Each eye of a plush cat needs a dark surround that holds the eyeball and pins the fur to the skull, 40,000 a year. The skull offers a 24 mm flat, the datum, with an ABS socket 12.1 × 8.7 mm, narrowing to 11.9 × 8.5 mm at its floor, corners of 4 mm, 4.6 mm deep with the first 0.4 mm flared, and a 5.8 mm hole through its floor; fur backing squeezed to 0.8 mm lies between flat and surround. The eyeball is a polystyrene dome 16.5 mm across with a 1.5 mm skirt and a central boss, 5.8 mm across, that reaches 5.4 mm behind the skirt and takes a 2.6 mm tapping screw from the rear; someone may pull on the eye with 90 N.

The pull has to reach the skull without relying on cloth, so the rim has a stem that passes through the fur into the socket. ABS can be solvent-cemented to the ABS skull. Over the 4.2 mm below the socket's flare, about 143 mm² of stem wall, 90 N is 0.6 MPa.

The stem's oblong shape sets the almond upright. It is hollow, with 1.2 mm walls and floor, which leaves room for the eyeball's boss and avoids a thick lump behind the face. The screw pulls the boss down through a 2.9 mm hole in that floor. The stem's length of 5.4 mm is the socket's depth plus the squeezed cloth.

In front, the almond is 23 × 19 mm, inside the 24 mm flat, so its whole back clamps cloth. It stands 2.7 mm high. A 16.7 mm round seat takes the eyeball's skirt and hides its edge. The rim is moulded with the parting at its back.

The model, in build123d:

```python
"""Eye rim. Its back, at z = 0, clamps the cloth on the skull's flat, which lies at z = -0.8, when its hollow stem is cemented home in the socket."""

import math
from build123d import *

NIP = 0.8  # the rim squeezes the fur's backing to this against the skull
EYE_WIDTH, EYE_HEIGHT, EYE_D = 23, 19, 16.5
DRAFT = 1.0
CLEAR = 2.9
RIM_FLOOR = 1.2
RIM_HEIGHT = 2.7
EYE_STEM = (12, 8.6, 4, 4.6)
STEM_TAPER = 0.1
EYE_BOSS = EYE_STEM[3] + NIP  # the eye's screw boss reaches this far back, to the floor of the rim's stem
RUN = 0.2
CUT = Mode.SUBTRACT
ON_BASE = (Align.CENTER, Align.CENTER, Align.MIN)


def tan(degrees):
    return math.tan(math.radians(degrees))


def peg(d, root, tip, draft=DRAFT, mode=Mode.ADD):
    """A round boss or cored hole from height root to tip, d across at its tip."""
    radii = (d / 2 + abs(tip - root) * tan(draft), d / 2)[::1 if tip > root else -1]
    with Locations((0, 0, min(root, tip))):
        if draft:
            Cone(*radii, abs(tip - root), align=ON_BASE, mode=mode)
        else:
            Cylinder(d / 2, abs(tip - root), align=ON_BASE, mode=mode)


def bore(d, z0, z1, mode=CUT):
    peg(d, z0, z1, 0, mode)


def oblong(x0, x1, y0, y1, radius=0.0):
    face = Face.make_rect(x1 - x0, y1 - y0).translate(((x0 + x1) / 2, (y0 + y1) / 2))
    return face.fillet_2d(radius, face.vertices()) if radius else face


def eye_outline(grow=0.0):
    with BuildSketch() as almond:
        with BuildLine():
            w, h = EYE_WIDTH / 2 + grow, EYE_HEIGHT / 2 + grow
            Spline((w, 0), (0.62 * w, 0.72 * h), (0, h), (-0.62 * w, 0.72 * h), (-w, 0), (-0.62 * w, -0.72 * h), (0, -h), (0.62 * w, -0.72 * h), periodic=True)
        make_face()
    return almond.sketch


def stem_outline(stem, grow=0.0):
    width, height, radius, _ = stem
    return oblong(-width / 2 - grow, width / 2 + grow, -height / 2 - grow, height / 2 + grow, radius + grow)


def stem_body(stem, *levels, mode=Mode.ADD):
    """A stem or its hollow, through levels of (growth, height)."""
    add(Solid.make_loft([stem_outline(stem, grow).outer_wire().translate((0, 0, z)) for grow, z in levels], ruled=True), mode=mode)


with BuildPart() as rim:
    with BuildSketch():
        add(eye_outline())
    with BuildSketch(Plane.XY.offset(RIM_HEIGHT)):
        add(eye_outline(-0.15))
    loft()
    stem_body(EYE_STEM, (0, 0), (-STEM_TAPER, -EYE_BOSS))
    peg(EYE_D + RUN, RIM_HEIGHT + 1, RIM_FLOOR, 0.6, CUT)
    stem_body(EYE_STEM, (-RIM_FLOOR, RIM_FLOOR + 0.5), (-RIM_FLOOR - STEM_TAPER, RIM_FLOOR - EYE_BOSS), mode=CUT)
    bore(CLEAR, -EYE_BOSS, 0)

result = rim.part
```
